The deck closes the top of a two-hulled bait boat, used in rain and spray. Datum: x aft, y to starboard, z up from the keel.

- Hull rim: at z 146, 3.9 mm inside this outline, mirrored for port: (-433, 177), (-330, 219), (-200, 245), (20, 248), (343, 229), (343, 105), (130, 113), (-216, 113), (-335, 138). Tips are rounded by 16 to 18 mm; the bridge runs from x -270 to 281. The hull's outer sides lean in 7 degrees below the rim.
- Four posts, tops at z 171, at (±230, ±90).
- The cover's seal lands at z 193 on a line 416 x 384, with 130 N in all. The cover's rim, 442 x 410 inside, hangs at z 178.
- Battery packs, 72 x 42, at (-163, ±165), lift straight out.
- Aerial socket, 6.5 hole, at (-262, 180); switch, 12.2, at (264, 164); lamp, 8.2, at (264, 191).
- A line-release tube, 16 across with a 12 mm spigot, seats squarely facing aft at x 278.4, y 0, z 161.
- 150 a year.

This is one large shell with a watertight rim, at 150 a year. I form it from ABS over a plug, 3 mm nominal, and rout the openings. Forming needs draft, so skirt and coaming lean by 3 degrees and the edges are round.

The skirt runs down to z 134 and overlaps the hull by 12 mm. The gap is 0.3 mm at the hull's rim and opens to 2.4 mm at the bottom, because toward the bottom the skirt leans out by 3 degrees and the hull leans in by 7. It can be gunned full of sealant from below.

A coaming rises 19 mm above the deck to meet the seal, so water on deck stays outside. It is 432 x 400 at its foot, which leaves 5 mm to the cover's rim. The 412 x 380 hatch clears the packs by 4 mm at the sides and 7 mm at the end.

The release tube can't sit square on a drafted wall. A boss, 46 mm wide, carries a routed flat for it, 0.6 mm deep at the tube's axis.

The model, in build123d:

```python
"""Deck."""

import functools
import math
from build123d import *

WALL = 3
BOND = 0.1  # bond line
OVERRUN = 22  # the forming tools run on past the trim line
SKIRT_Z, KNUCKLE_Z, DECK_Z = 134, 153, 174
TUNNEL_Y = 113
SKIRT_DRAFT = 3
DECK_BEVEL, DECK_EDGE_R, DECK_CORNER_R = 21, 9, 11
BOW_X, BOW_DROP, BOW_DROP_X = -407, 13, -272
BRIDGE_FORE, BRIDGE_AFT, BRIDGE_R, STERN_X = -270, 281, 6, 343
SPONSON = [(-433, 177, 16), (-330, 219, 480), (-200, 245, 700), (20, 248, 1900), (STERN_X, 229, 18), (STERN_X, 105, 18),
           (130, TUNNEL_Y, 600), (-216, TUNNEL_Y, 60), (-335, 138, 200)]
COAMING, COAMING_R, COAMING_Z, COAMING_EDGE_R, COAMING_ROOT_R = (432, 400), 12, 193, 7, 2
HATCH, HATCH_R = (412, 380), 8
NOSE_SET, NOSE_W, NOSE_R, NOSE_EDGE_R, NOSE_ROOT_R = 0.6, 46, 14, 6, 3  # boss for the line release
RELEASE_Z = 161
SPOT_W, SPOT_R, SPOT_DEPTH = 17, 5, 0.6  # a routed flat seats the tube square on the drafted boss
SPIGOT_D = 12
ANTENNA_AT = (-262, 180)
SMA_HOLE = 6.5
SWITCH_AT, SWITCH_HOLE, PILOT_AT, PILOT_HOLE = (264, 164), 12.2, (264, 191), 8.2


def tan(degrees):
    return math.tan(math.radians(degrees))


RELEASE_X = BRIDGE_AFT - NOSE_SET - (RELEASE_Z - SKIRT_Z) * tan(SKIRT_DRAFT) - SPOT_DEPTH
X, Y, Z = Vector(1, 0, 0), Vector(0, 1, 0), Vector(0, 0, 1)


def at_z(z):
    return Plane.XY.offset(z)


def put(at, z_dir=Z, x_dir=None):
    """The place of a piece whose z points along z_dir."""
    return Plane(origin=at, x_dir=x_dir or (X if abs(z_dir.X) < 0.01 else Y), z_dir=z_dir).location


def shrunk(corners, inset, least=0):
    """A clockwise outline of (u, v, radius) moved inward by inset; outer corners keep a radius of least."""
    moved = []
    for k, (u, v, r) in enumerate(corners):
        a = (Vector(u, v) - Vector(*corners[k - 1][:2])).normalized()
        b = (Vector(*corners[(k + 1) % len(corners)][:2]) - Vector(u, v)).normalized()
        p = Vector(u, v) + Vector(a.Y + b.Y, -a.X - b.X) * (inset / (1 + a.dot(b)))
        moved.append((p.X, p.Y, max(r - inset, least) if a.cross(b).Z < 0 else r + inset))
    return moved


def rounded(corners, plane=Plane.XY):
    """The face inside a polygon of (u, v) or (u, v, corner radius); a long sweep tightens to fit its sides."""
    points, radii, count = [Vector(*c[:2]) for c in corners], [c[2] if len(c) > 2 else 0 for c in corners], len(corners)
    ways = [(points[(k + 1) % count] - points[k]).normalized() for k in range(count)]
    legs = [radii[k] * tan(ways[k - 1].get_angle(ways[k]) / 2) for k in range(count)]
    for k in range(count):
        j = (k + 1) % count
        sweep, other = (k, j) if radii[k] > radii[j] else (j, k)
        legs[sweep] = max(min(legs[sweep], (points[j] - points[k]).length - 0.5 - legs[other]), 0)
    edges = []
    for k in range(count):
        j = (k + 1) % count
        if legs[k]:
            edges.append(Edge.make_tangent_arc(points[k] - ways[k - 1] * legs[k], ways[k - 1], points[k] + ways[k] * legs[k]))
        edges.append(Edge.make_line(points[k] + ways[k] * legs[k], points[j] - ways[k] * legs[j]))
    return plane * Face(Wire(edges))


def bore(place, diameter, start, end):
    """The room of a plain hole along a place's z."""
    return place * Solid.make_cylinder(diameter / 2, end - start, at_z(start))


def edges_at(part, z):
    return part.edges().filter_by(lambda e: abs(e.bounding_box().min.Z - z) + abs(e.bounding_box().max.Z - z) < 0.01)


def creases(part, above=-math.inf, below=math.inf):
    """The edges between two heights at which two faces meet at an angle."""
    sides = {}
    for face in part.faces():
        for edge in face.edges():
            sides.setdefault(edge, []).append(face)
    return [e for e, f in sides.items() if len(f) == 2 and above < (e @ 0.5).Z < below and f[0].normal_at(e @ 0.5).get_angle(f[1].normal_at(e @ 0.5)) > 5]


def drafted(centre, size, radius, z, to, draft, edge_radius):
    """A block with round corners that has its size at height z, and narrows by the draft to a rounded end at another height."""
    with BuildPart(mode=Mode.PRIVATE) as block:
        with BuildSketch(at_z(z)):
            with Locations(centre):
                RectangleRounded(*size, radius)
        extrude(amount=abs(to - z), dir=(0, 0, math.copysign(1, to - z)), taper=draft)
        fillet(edges_at(block.part, to), edge_radius)
    return block.part


def slab(size, radius, z, to, centre=(0, 0)):
    """An upright block with round corners between two heights."""
    with BuildPart(mode=Mode.PRIVATE) as block:
        with BuildSketch(at_z(z)):
            with Locations(centre):
                RectangleRounded(*size[:2], radius)
        extrude(amount=to - z)
    return block.part


def deck_plan():
    """Both hulls and the bridge between them, clockwise."""
    meet = lambda a, b, x: (x, a[1] + (b[1] - a[1]) * (x - a[0]) / (b[0] - a[0]), BRIDGE_R)
    half = [meet(*SPONSON[7:9], BRIDGE_FORE), SPONSON[8], *SPONSON[:6], meet(*SPONSON[5:7], BRIDGE_AFT)]
    return half + [(x, -y, r) for x, y, r in half[::-1]]


@functools.cache
def deck_body(wall=0):
    low, top = SKIRT_Z - (OVERRUN if wall else 1), DECK_Z - wall
    bevel = math.degrees(math.atan2(DECK_BEVEL, DECK_Z - KNUCKLE_Z))
    knuckle = KNUCKLE_Z - wall / 2
    inset = lambda z: wall + (z - SKIRT_Z) * tan(SKIRT_DRAFT)
    levels = [(low, inset(low), 0), (knuckle, inset(knuckle), 0), (DECK_Z + 1, inset(knuckle) + (DECK_Z + 1 - knuckle) * tan(bevel), DECK_CORNER_R - wall / 3)]
    with BuildPart(mode=Mode.PRIVATE) as body:
        loft([rounded(shrunk(deck_plan(), by, least), at_z(z)) for z, by, least in levels], ruled=True)
        # The foredecks fall toward the bows
        with BuildSketch(Plane.XZ):
            with BuildLine():
                flat = Line((400, top), (BOW_DROP_X, top))
                sheer = TangentArc(flat @ 1, (BOW_X, top - BOW_DROP), tangent=(-1, 0))
                Polyline(sheer @ 1, (BOW_X, 250), (400, 250), flat @ 0)
            make_face()
        extrude(amount=300, both=True, mode=Mode.SUBTRACT)
        fillet(creases(body.part, above=KNUCKLE_Z + 1), DECK_EDGE_R - wall)
        fillet(creases(body.part, above=SKIRT_Z), DECK_EDGE_R - wall)
        add(drafted((0, 0), [v - 2 * wall for v in COAMING], COAMING_R - wall, DECK_Z - 5, COAMING_Z - wall, SKIRT_DRAFT, COAMING_EDGE_R - wall))
        fillet(creases(body.part, above=SKIRT_Z), COAMING_ROOT_R + wall)
        add(drafted((BRIDGE_AFT - NOSE_SET - NOSE_W / 2, 0), (NOSE_W - 2 * wall,) * 2, NOSE_R - wall, SKIRT_Z, top - NOSE_SET, SKIRT_DRAFT, NOSE_EDGE_R - wall))
        fillet(creases(body.part, above=SKIRT_Z + 1), NOSE_ROOT_R + wall)
    return body.part


RELEASE_SEAT = put((RELEASE_X, 0, RELEASE_Z), X, Z)
SPOT, SPOT_AT, SPOT_Z = (4 * SPOT_R, SPOT_W + 2 * SPOT_R), (RELEASE_X + 2 * SPOT_R, 0), RELEASE_Z - SPOT_W / 2
DECK_HOLES = [(put((*ANTENNA_AT, DECK_Z)), SMA_HOLE), (put((*SWITCH_AT, DECK_Z)), SWITCH_HOLE), (put((*PILOT_AT, DECK_Z)), PILOT_HOLE),
              (RELEASE_SEAT, SPIGOT_D + 2 * BOND)]

with BuildPart() as deck:
    add(deck_body())
    add(deck_body(WALL), mode=Mode.SUBTRACT)
    split(bisect_by=at_z(SKIRT_Z), keep=Keep.TOP)
    add(slab(HATCH, HATCH_R, DECK_Z, COAMING_Z + 1), mode=Mode.SUBTRACT)
    add([bore(p, d, -2 * WALL, 1) for p, d in DECK_HOLES], mode=Mode.SUBTRACT)
    add(slab(SPOT, SPOT_R, SPOT_Z, DECK_Z, SPOT_AT), mode=Mode.SUBTRACT)

result = deck.part
```
